Under a closed cover, this plate links the guide blocks and belt of a glue robot's table axis to the table above. Zero: middle of its underside; x along the travel, z up, in mm.
- Four ball blocks below: M3 at x ±15 and ±35, y ±23.5 and ±48.5.
- Belt anchor below: M3 at x ±5, y 4.5; pull up to 120 N.
- Sensor flag below: M3 screws from beneath at x ±6, y −8.
- It leaves the cover sideways through slots from z −1 to 9, which keep drips out.
- Outside, two table risers, 120 long, meet it at y ±63.5: M4 at x ±25, z 4. Their inner 3 mm stand on its top and set the table level.
- Rubber buffers, 10 across, at x ±60, y −36, z 4, with M4 studs.
- Moving weight 70 N, at worst all on one riser.
- 600 a year.

Room sets the thickness here. In a 10 mm slot an 8 mm plate runs with 1 mm free above and below, and a thicker one would widen the way in for drips. Strength isn't the limit: with all 70 N on one riser, about 10 mm outside the ball blocks, the bending stress is 70 × 10 / (120 × 8² / 6) = 0.5 MPa.

The plate is milled from 6061-T6, 120 × 127 mm, and anodised. Its top is the seat that levels the table, so it stays flat right out to both edges.

Screws for blocks and anchor go in from above. Their heads sink 3.2 mm, just below the surface, and 4.8 mm of metal stays under them. The flag's M3 threads go through the plate.

Risers and buffers are screwed into the edges. An M4 thread in the middle of 8 mm leaves 2 mm on either side.

The model, in OpenSCAD:

```openscad
// Y carriage.

$fn = 96;
eps = 0.01;

BOTH = [-1, 1];
CLEAR_M3 = 3.4;
COUNTERBORE_M3 = 6.5;
CARRIAGE_T = 8;
ANCHOR_SCREWS = [[-5, 4.5], [5, 4.5]];
FLAG_SCREWS = [[-6, -8], [6, -8]];
BUFFER_STUD = 8;
GUIDE_HOLES = [20, 25];  // mini rail 15
RAILS = [-36, 36];
BLOCKS = 25;
DRIVE_HALF = 60;
RISER_L = 2 * DRIVE_HALF;
RISER_T = 10;
RISER_Y = 65.5;
RISER_SCREWS = 50;
RISER_LEDGE = 3;  // each riser stands on the carriage's top, which sets the table level

half = RISER_Y - RISER_T / 2 + RISER_LEDGE;

function grid(dx, dy, at = [0, 0]) =
    [for (a = BOTH, b = BOTH) [at[0] + a * dx / 2, at[1] + b * dy / 2]];

function block_screws() =
    [for (y = RAILS, s = BOTH) each grid(GUIDE_HOLES[0], GUIDE_HOLES[1], [s * BLOCKS, y])];

// Blind hole going down from z = 0, open at the top.
module drill(d, depth) {
    translate([0, 0, -depth])
        cylinder(d = d, h = depth + eps);
}

module counterbore(thickness, sunk) {
    drill(CLEAR_M3, thickness + eps);
    drill(COUNTERBORE_M3, sunk);
}

// Holes in a carriage for the ball blocks, belt anchor, flag and buffers.
module carriage_seats(thickness) {
    for (p = concat(block_screws(), ANCHOR_SCREWS))
        translate([p[0], p[1], thickness])
            counterbore(thickness, thickness - 4.8);
    for (p = FLAG_SCREWS)
        translate([p[0], p[1], CARRIAGE_T])
            drill(3, CARRIAGE_T + eps);
    for (s = BOTH)
        translate([s * DRIVE_HALF, RAILS[0], CARRIAGE_T / 2])
            rotate([0, s * 90, 0])
                drill(4, BUFFER_STUD + 3);
}

module carriage() {
    difference() {
        translate([-RISER_L / 2, -half, 0])
            cube([RISER_L, 2 * half, CARRIAGE_T]);
        carriage_seats(CARRIAGE_T);
        for (s = BOTH, x = [-RISER_SCREWS / 2, RISER_SCREWS / 2])
            translate([x, s * half, CARRIAGE_T / 2])
                rotate([-s * 90, 0, 0])
                    drill(4, 12);
    }
}

carriage();
```
